- Catches the metal vapour thrown out by the arc in a vacuum interrupter, so that it does not coat the ceramic tube. It touches neither terminal.
- Datum: middle of the open contact gap, z = 0.
- Contacts: 30 mm across, 5 mm apart when open. Keep at least 8 mm from them.
- Stems: 23 mm below, 19 mm above. Keep at least 6 mm from them.
- Ceramic tube: 52 mm bore with a ledge inside. The ledge is 45 mm across between z = -12.5 and z = -14.5. Its upper face opens upward at 30° off the axis, its underside opens downward at 45°.
- It enters from above, must not lift off the ledge, and goes through a furnace near 820 °C without cracking it.
- Room along the axis: other metal at z = -32 and, with worn contacts, z = 25.
- 60 kV impulse.
- 30,000 a year.

The shield hangs on the ledge, so metal that shrinks more than ceramic is brazed to it. Oxygen-free copper, 1 mm thick, is soft enough to yield instead of cracking the ledge.

The barrel is 49 mm outside: 8.5 mm from the contacts and 1.5 mm from the tube. Below, a 30° shoulder narrows it to a 44.4 mm neck, which passes the ledge with 0.3 mm a side while the shoulder centres on the cone. A bead rolled outward under the ledge stands 1.2 mm proud of the neck. That makes it 46.7 mm across, 0.9 mm a side more than the ledge's opening, which stops it lifting. The upper end is necked in the same way.

It reaches 21.5 mm each way from the gap. Both ends are curled inward through three quarters of a turn at 2 mm radius, so that no cut edge meets the field. The curls leave a 36.4 mm opening, 6.7 mm from the thicker stem.

It starts as a drawn, stepped cup, which has no seam. Rollers neck and curl it, and form the bead once it is in place.

The model, in CadQuery:

```python
"""Vapour shield. One seamless barrel round the arc, beaded under the ledge; its soft copper yields to the ceramic as the braze cools."""

from math import radians, sqrt, tan
import cadquery as cq

LEDGE_D = 45
LEDGE_TOP = 27
LEDGE_H = 2
CONE_SLOPE = tan(radians(30))  # of the ledge's seat, which centres the vapour shield, and of the shields' steps
CURL = 2
RING_T = 1
CAP_H = 6.5
VAPOUR_D, VAPOUR_NECK, VAPOUR_H, VAPOUR_T, BEAD = 49, 44.4, 43, 1, 2
PAD_H = 3.5
GAP = 5
Z_ENVELOPE = PAD_H + CAP_H + RING_T
Z_CONTACT = 48
Z_ARC = Z_CONTACT + GAP / 2
SEAT_DROP = Z_ARC - Z_ENVELOPE - LEDGE_TOP
UPRIGHT = cq.Plane.named("XZ")
OVER = cq.Plane(origin=(0, 0, 0), xDir=(1, 0, 0), normal=(0, 1, 0))


def half_section(*corners):
    """Sketch to revolve about Z, from corners (r, z) or rounded corners (r, z, radius)."""
    points = [corner[:2] for corner in corners]
    sketch = cq.Sketch().polygon(points + points[:1])
    for r, z, radius in (corner for corner in corners if len(corner) == 3):
        sketch.reset().vertices(cq.selectors.NearestToPointSelector((r, z, 0))).fillet(radius)
    return sketch.reset()


def sheet(t, *corners):
    """Section of a wall, t thick, on the left of a line of corners (r, z) and bends (r, z, inside radius)."""
    points = [cq.Vector(*corner[:2]) for corner in corners]
    normals = [cq.Vector(a.y - b.y, b.x - a.x).normalized() for a, b in zip(points, points[1:])]
    near, far = [], []
    for (r, z, *bend), before, after in zip(corners, normals[:1] + normals, normals + normals[-1:]):
        across, left = (before + after) * (t / (1 + before.dot(after))), before.cross(after).z > 0
        near.append((r, z, *(radius + t if left else radius for radius in bend)))
        far.append((r + across.x, z + across.y, *(radius if left else radius + t for radius in bend)))
    return half_section(*near, *reversed(far))


def curled(plane, t, *corners):
    """Wall whose upper end is rolled inward through three quarters of a turn, which hides the cut edge from the field."""
    (r, top), radius = corners[-1], CURL * t
    x, z = r - radius, top - radius
    inner, k = radius - t, sqrt(0.5)
    axis = plane.toLocalCoords(cq.Vector(0, 0, 1)).toTuple()
    wall = (
        cq.Workplane(plane)
        .placeSketch(sheet(t, *corners[:-1], (r, z)))
        .revolve(360, (0, 0, 0), axis)
    )
    curl = (
        cq.Workplane(plane)
        .moveTo(r, z)
        .threePointArc((x - k * radius, z + k * radius), (x, z - radius))
        .lineTo(x, z - inner)
        .threePointArc((x - k * inner, z + k * inner), (x + inner, z))
        .close()
        .revolve(360, (0, 0, 0), axis)
    )
    return wall.union(curl)


def vapour_shoulder():
    """Bends of the vapour shield's cone, measured from its middle."""
    return [(d / 2, SEAT_DROP + (LEDGE_D - d) / 2 / CONE_SLOPE, VAPOUR_T) for d in (VAPOUR_D, VAPOUR_NECK)]


neck, t = VAPOUR_NECK / 2, VAPOUR_T
barrel, end, under = [(VAPOUR_D / 2, 0), *vapour_shoulder()], (neck, VAPOUR_H / 2), SEAT_DROP + LEDGE_H + neck - LEDGE_D / 2
bead = (neck, under, t), (neck + BEAD, under + BEAD, t), (neck, under + 2 * BEAD, t)

result = curled(UPRIGHT, t, *barrel, end).union(curled(OVER, t, *barrel, *bead, end))
```
